The job is a cross-member that ties a stacker's two mast rails together at the top of its cabinet. It also gives the cabinet's cap and a guard sheet something to be screwed to.

Datum: floor, truck centreline, and the rails' rear faces.
- The rails are 45 mm wide channels, 720 mm over their outer sides. The beam lies against their rear faces.
- The cap's roof has its underside at 1,397.5 mm and rests on the beam. Its M5 screws are 90 and 270 mm to each side, 10 mm behind the rails' rear faces.
- The guard covers the front between the rails. Its lower M6 screws are 205 mm to each side, at 1,360 mm.
- A cable post, 40 x 60 mm, stands against the beam's rear at the centre, from 1,335 mm up.
- The cabinet's front wall, 6.35 mm thick, lies against the rails' rear faces and ends under the beam, at 1,297.5 mm.

A raised load on a slightly sloping floor can bend the beam by 300 N m in the plane of the rails. Indoor use; 200 a year.

Everything this beam meets is flat, so a flat bar does the job: 20 x 100 mm in S355, sawn to 704 mm so that each end stops 8 mm short of the rail's outer side.

Strength doesn't set the section. Bent over its 100 mm height, it has 20 x 100² / 6 = 33,300 mm³, and 300 N m gives 9 MPa. What sets it is the threads and the landings. A 20 mm edge puts the cap's M5 holes on the bar's middle with metal on both sides. The same 20 mm lets the guard's M6 holes be blind, 11 mm of thread, so the rear face stays closed. The 100 mm height gives room for long welds at the rails and 62 mm for the cable post to lap onto.

Those welds set the length. At 720 mm the ends would be flush with the rails' outer sides, and leave no rail beside them for a fillet to stand on. At 704 mm, 8 mm of rail is free at each end for a 100 mm upright fillet. With a 4 mm throat its legs are 5.7 mm, and that one seam takes the 300 N m at 45 MPa.

Four holes are tapped in the top edge, 12 mm deep, and two in the front face. There is no milling; the bar's own faces are good enough for the cap and the guard.

The part in build123d (millimetres):

```python
"""Cabinet beam."""

import math
from build123d import *

PITCH = {3: 0.5, 4: 0.7, 5: 0.8, 6: 1, 8: 1.25, 10: 1.5, 12: 1.75}
LEG_Y = 250
LEG_W = 100
FOOT_T = 15
OUTER_WIDE = 45
OUTER_Y = LEG_Y + LEG_W / 2 + FOOT_T
OUTER_BACK = OUTER_Y + OUTER_WIDE
BEAM_T, BEAM_H = 20, 100
WELD_LAND = 8  # rail left free beside each end, for an upright fillet
ANCHOR_BEAM_Z = 1930
GUARD_Z = 1345
GUARD_TOP = ANCHOR_BEAM_Z + 6
GUARD_SCREWS_Y, GUARD_SCREWS_Z = (-205, 205), (GUARD_Z + 15, GUARD_TOP + 11)
CAB_TOP = 1400
CAP_WALL = 2.5
CAP_SCREWS_Y = (-270, -90, 90, 270)
CAB_BEAM_Z = CAB_TOP - CAP_WALL - BEAM_H


def outline(points, plane=Plane.XY):
    """A sketch through corners (x, y) or (x, y, radius)."""
    if sum(a[0] * b[1] - b[0] * a[1] for a, b in zip(points, points[1:] + points[:1])) < 0:
        points = points[::-1]
    with BuildSketch() as flat:
        Polygon(*[p[:2] for p in points], align=None)
        for p in points:
            if len(p) > 2:
                fillet(flat.vertices().sort_by_distance((*p[:2], 0))[0], p[2])
    return plane * flat.sketch


def drilled(points, d, depth, plane=Plane.XY, core=None):
    """Blind holes that end in the drill's point; a tapped one is drilled four pitches deeper, at its core size."""
    r, deep = (core or d) / 2, depth + (4 * (d - core) if core else 0)
    step = [(d / 2, -depth), (r, -depth)] if core else []
    drill = Solid.revolve(outline([(0, 0), (d / 2, 0), *step, (r, -deep), (0, -deep - r * math.tan(math.radians(31)))], Plane.XZ).face(), 360, Axis.Z)
    with Locations(*[plane.location * Pos(*p) for p in points]):
        add(drill, mode=Mode.SUBTRACT)


def tapped(points, d, depth, plane=Plane.XY):
    drilled(points, d, depth, plane, round(d - PITCH[d] + 0.01, 1))


def cross_beam():
    """A flat bar along y; its rear face lies on x = 0 and its lower edge on z = 0."""
    Box(BEAM_T, 2 * (OUTER_BACK - WELD_LAND), BEAM_H, align=(Align.MIN, Align.CENTER, Align.MIN))


with BuildPart() as beam:
    cross_beam()
    tapped([(BEAM_T / 2, y) for y in CAP_SCREWS_Y], 5, 12, Plane.XY.offset(BEAM_H))
    tapped([(y, GUARD_SCREWS_Z[0] - CAB_BEAM_Z) for y in GUARD_SCREWS_Y], 6, 11, Plane.YZ.offset(BEAM_T))

result = beam.part
```
